This is the first gear on a small brushed motor that drives a toy's wheel.

Measure from the motor's front face. The shaft is 2 mm in diameter, knurled, and ends at 9.5; a bearing nose stands 1.6 high. The mating wheel is PA6 with 36 teeth, module 0.5, 20° pressure angle and a profile shift of -0.3. It lies between 6.5 and 9.0, with its axis 11.45 from the shaft's. The reduction must be 3.6:1.

The motor runs at 9000 rpm with 1.2 mN m and gives 3.3 mN m when stalled, in both directions. It should run quietly, with light grease. Each toy has two: 200,000 a year.

A ratio of 3.6 to 36 teeth fixes 10 teeth. The stalled tooth force is only 3.3 mN m/2.5 mm = 1.3 N, so plastic is ample. I mould it in acetal, which runs well against the PA6 wheel and costs far less than cut brass.

Ten teeth are few enough to be undercut, so the profile is shifted outwards by 0.3 module, matching the wheel's -0.3. The tips are shortened to 0.85 module, as they would otherwise get thin. The root circle is then 4.05 mm, which leaves 1.0 mm of wall round the shaft.

The bore is 1.96 mm for a light press on the 2 mm shaft, where the knurl bites. It has a lead-in at both ends, so the pinion can go on either way round.

It is 4.5 mm long and sits from 5.0 to 9.5. That covers the 2.5 mm wheel with length to spare at both sides, and gives the press more grip.

The model, in FreeCAD:

```python
"""Pinion. Z runs along the shaft, away from the motor; z = 0 lies 5.0 from the motor's front face."""

import FreeCAD as App
import Part
from FreeCAD import Vector
from math import acos, cos, degrees, pi, radians, sin, tan


KNURL_GRIP = 0.04
MODULE = 0.5
BACKLASH = 0.12
SHIFT = 0.3
PIN_D = 2
PINION = 10
PINION_L = 4.5


def teeth(count, z0, z1, shift=0):
    """An involute spur gear from z0 to z1, a tooth on +X."""
    pitch, angle = MODULE * count / 2, radians(20)
    base = pitch * cos(angle)
    root = pitch - MODULE * (1.25 - shift)
    tip = pitch + MODULE * (0.85 + shift)

    def involute(a):
        return tan(a) - a

    def half(r):
        thickness = (pi / 2 + 2 * shift * tan(angle) - BACKLASH / MODULE / 2) / count
        return degrees(thickness + involute(angle) - involute(acos(min(base / r, 1))))

    def at(r, a):
        return Vector(r * cos(radians(a)), r * sin(radians(a)), z0)

    low, edges = max(base, root), []
    middle = (low + tip) / 2
    for k in range(count):
        a = 360 * k / count
        start, end = a - half(low), a + half(low)
        if low > root:
            edges.append(Part.makeLine(at(root, start), at(low, start)))
        edges.append(Part.Arc(at(low, start), at(middle, a - half(middle)), at(tip, a - half(tip))).toShape())
        edges.append(Part.makeLine(at(tip, a - half(tip)), at(tip, a + half(tip))))
        edges.append(Part.Arc(at(tip, a + half(tip)), at(middle, a + half(middle)), at(low, end)).toShape())
        if low > root:
            edges.append(Part.makeLine(at(low, end), at(root, end)))
        edges.append(Part.makeLine(at(root, end), at(root, start + 360 / count)))
    return Part.Face(Part.Wire(edges)).extrude(Vector(0, 0, z1 - z0))


def bore(d, z0, z1, lead=0.25):
    """A hole with a lead-in at both ends."""
    bottom = Part.makeCone(d / 2 + lead, d / 2, lead, Vector(0, 0, z0))
    middle = Part.makeCylinder(d / 2, z1 - z0 - 2 * lead, Vector(0, 0, z0 + lead))
    top = Part.makeCone(d / 2, d / 2 + lead, lead, Vector(0, 0, z1 - lead))
    return bottom.multiFuse([middle, top])


pinion = teeth(PINION, 0, PINION_L, SHIFT)
pinion = pinion.cut(bore(PIN_D - KNURL_GRIP, 0, PINION_L))

result = pinion
Part.show(result)
```
